In a spring motor, the mainspring turns an arbor, and a ratchet and click pass that torque to this wheel, which drives the crankshaft.

- It turns freely on a 5.45 mm seat of the arbor, between a shoulder and the ratchet, 2.25 mm apart.
- It drives a steel pinion of 12 leaves, module 0.6, enlarged to 8.6 mm over its tips, at a centre distance of 25.2 mm. Ratio 6 to 1.
- It carries the click on a stud with a 2 mm stem, 13.4 mm from the axis.
- It also carries the click's spring, a 0.5 mm wire that enters 17.1 mm from the axis, 130 degrees round from the stud.
- Torque: 0.62 N m fully wound; the click then pushes its stud with about 75 N.
- Six slow turns at each winding, 6,000 windings.
- 1,500 a year.

Six to one on a 12-leaf pinion makes 72 teeth. The pinion is enlarged, so the wheel's teeth are cut deeper by the same 0.3 module to keep the centre distance, and the wheel measures 44 mm over its tips.

Brass runs well against the steel pinion. At full spring a tooth carries 0.62/0.0216 = 29 N. With a face 2 mm wide that is about 60 MPa at the root, and 2 mm also leaves the wheel free between shoulder and ratchet. The stud's hole sees 75/(2 x 2) = 19 MPa.

The blank is laser-cut, its bore reamed to 5.5 mm, and the teeth are hobbed on that bore so that they run true to it.

Four round windows of 9 mm lighten the disc. They follow a pattern of six, with two places left solid: one for the click's stud, the other for the foot of its spring.

The model, in build123d:

```python
"""Great wheel."""

import math
from build123d import *

UP = (Align.CENTER, Align.CENTER, Align.MIN)
CUT = Mode.SUBTRACT


def polar(radius, degrees, centre=(0, 0)):
    return (centre[0] + radius * math.cos(math.radians(degrees)), centre[1] + radius * math.sin(math.radians(degrees)))


def bore(start, direction, diameter, depth):
    """Inside a BuildPart: a hole from a point along a direction."""
    with Locations(Plane(start, z_dir=direction)):
        Cylinder(diameter / 2, depth, align=UP, mode=CUT)


def ring_outline(outside, inside):
    with BuildSketch(mode=Mode.PRIVATE) as ring:
        Circle(outside / 2)
        Circle(inside / 2, mode=CUT)
    return ring.sketch


BACKLASH = 0.05
GREAT = dict(module=0.6, teeth=72, shift=-0.3, tip=44)
SECOND = dict(module=0.5, teeth=48, shift=-0.5, tip=24.5)
THIRD = dict(module=0.5, teeth=40, shift=-0.5, tip=20.5)


def gear_outline(gear):
    """Involute teeth, 20 degrees, the first on +x."""
    m, z, shift = gear["module"], gear["teeth"], gear["shift"]
    base, root, tip = m * z / 2 * math.cos(math.radians(20)), m * (z / 2 - 1.25 + shift), gear["tip"] / 2
    involute = lambda r: math.tan(a := math.acos(min(base / r, 1))) - a
    half = lambda r: math.degrees((m * (math.pi / 2 + 2 * shift * math.tan(math.radians(20))) - BACKLASH) / (m * z) + involute(m * z / 2) - involute(r))
    low = max(base, root)
    edges = []
    for at in (360 * k / z for k in range(z)):
        arcs = [[polar(r, at + side * half(r)) for r in (low, (low + tip) / 2, tip)] for side in (-1, 1)]
        arcs += [[polar(tip, at + side * half(tip)) for side in (-1, 0, 1)], [polar(root, at + a) for a in (half(low), 180 / z, 360 / z - half(low))]]
        edges += [Edge.make_three_point_arc(*arc) for arc in arcs]
        edges += [Edge.make_line(polar(root, at + side * half(low)), polar(low, at + side * half(low))) for side in (-1, 1) if low > root]
    return Face(Wire(edges))


def crossings(hub, rim, count, spoke):
    with BuildSketch(mode=Mode.PRIVATE) as windows:
        add(ring_outline(rim, hub))
        with PolarLocations(rim / 4, count):
            Rectangle(rim / 2 + 1, spoke, mode=CUT)
        fillet(windows.vertices(), 0.6)
    return windows.sketch


GREAT_T, GREAT_BORE, WHEEL_T, SECOND_BORE, THIRD_BORE = 2, 5.5, 1.5, 6, 3
CLICK_AT = polar(13.4, -47)
CLICK_STEM = 2
CLICK_WIRE = 0.5
CLICK_ANCHOR = (2, 17)


def great_windows():
    with BuildSketch(mode=Mode.PRIVATE) as windows:
        with PolarLocations(13, 3, 130, 180):
            Circle(4.5)
        with Locations(polar(13, 10)):
            Circle(4.5)
    return windows.sketch


WHEELS = {"great": (GREAT, GREAT_T, GREAT_BORE, great_windows(), [(CLICK_AT, CLICK_STEM + 0.05), (CLICK_ANCHOR, CLICK_WIRE + 0.35)]),
          "second": (SECOND, WHEEL_T, SECOND_BORE, crossings(9.5, 18.5, 5, 1.8), []),
          "third": (THIRD, WHEEL_T, THIRD_BORE, crossings(7, 15, 4, 1.6), [])}
name = "great"

gear, thickness, centre, windows, holes = WHEELS[name]
with BuildPart() as wheel:
    with BuildSketch():
        add(gear_outline(gear))
        add(windows, mode=CUT)
    extrude(amount=thickness, dir=(0, 0, 1))
    for place, d in [((0, 0), centre)] + holes:
        bore((*place, 0), (0, 0, 1), d, thickness)

result = wheel.part
```
